At the left end of a laser engraver's moving X beam, one piece has to join three things: a bearing block that slides on the Y rod, the beam's end plate, and a mirror mount.

Datum: the block's centre seen from above, x right, y to the rear, in mm.
- Block: 35 x 57, its top 4 mm below the end plate's underside. M4 threads at (±13.5, ±23).
- End plate: 6 thick, standing on edge from x 12 to 18 and y −18.5 to 25.5. M3 threads in its lower edge at (15, −11.5) and (15, 18.5).
- Mirror mount: a 35 x 36 foot turned 45°, level with the end plate's underside, centred near (−26, −49). Two M4 screws from above at (−12.3, −48.5) and (−25, −35.8).

The beam's end weighs about 10 N, the mount 1 N, and the belt pulls with 10 N. The mirror must not nod. 1,500 a year.

The 4 mm between block and end plate sets the thickness, so this is a flat plate. I use 6061-T6 aluminium, laser cut, countersunk, tapped and anodised, to keep the moving mass low.

Three M4 screws hold it to the block. The fourth thread, at (13.5, 23), lies under the end plate, where no screw head has room. The end plate's two M3 screws come from below, countersunk so that the plate still lies flat on the block.

In front, the outline widens into a corner that follows the mirror mount's turned foot, so nearly the whole foot is supported. The mount's M4 threads go through the full 4 mm, nearly six turns.

The mirror hangs about 25 mm beyond the front screws. With 1 N on a strip 40 mm wide, the sag is 25.5³ / (3 × 69,000 × 213) = 0.0004 mm, so the plate won't make it nod.

The part in CadQuery (millimetres):

```python
"""Left saddle.

Drawn in the machine's place: the block's centre, the brief's datum, is at x 70, y 278.5.
The plate lies from z 126, the block's top, to z 130, the end plate's underside.
"""

import math

import cadquery as cq

MID = 273
ROD_HALF = 203
PLATE, THIN_PLATE = 6, 4  # aluminium
BLOCK_Y = 278.5
BLOCK_HOLES = (13.5, 23)
BEAM_X = (88, 474)
BEAM_Z = 130
FOOT_YS = (267, 297)
BLOCK_SCREWS = {-1: [(-1, -1), (-1, 1), (1, -1)], 1: [(-1, -1), (-1, 1), (1, 1)]}
LASER_X, HEAD_Y = 45, 230
MOUNT_FEET = [(-9, 9), (9, 9)]

END_XS = {-1: BEAM_X[0] - PLATE, 1: BEAM_X[1]}
SADDLE_SCREWS = {
    s: [(MID + s * ROD_HALF + i * BLOCK_HOLES[0], BLOCK_Y + j * BLOCK_HOLES[1]) for i, j in BLOCK_SCREWS[s]]
    for s in (-1, 1)
}
# The mount stands at 45 degrees to the beam
MOUNT_2_FEET = [(LASER_X + (z - x) / math.sqrt(2), HEAD_Y + (z + x) / math.sqrt(2)) for x, z in MOUNT_FEET]
outline = [(19, HEAD_Y), (LASER_X, HEAD_Y - 26), (72, HEAD_Y - 2), (92, 246), (92, 308), (49, 308), (49, 256)]
side = -1
taps = MOUNT_2_FEET

# Underside of the plate, looking down, with local x along the beam's y
underside = cq.Workplane(
    cq.Plane(origin=(END_XS[side] + PLATE / 2, 0, BEAM_Z - THIN_PLATE), xDir=(0, 1, 0), normal=(0, 0, -1))
)

plate = (
    cq.Workplane("XY", origin=(0, 0, BEAM_Z))
    .polyline(outline)
    .close()
    .extrude(-THIN_PLATE)
    .edges("|Z")
    .fillet(2)
    .pushPoints(SADDLE_SCREWS[side])
    .hole(4.5)
    .pushPoints(taps)
    .hole(4)
    .copyWorkplane(underside)
    .pushPoints([(y, 0) for y in FOOT_YS])
    .cskHole(3.4, 6.8, 90)
)

result = plate
```
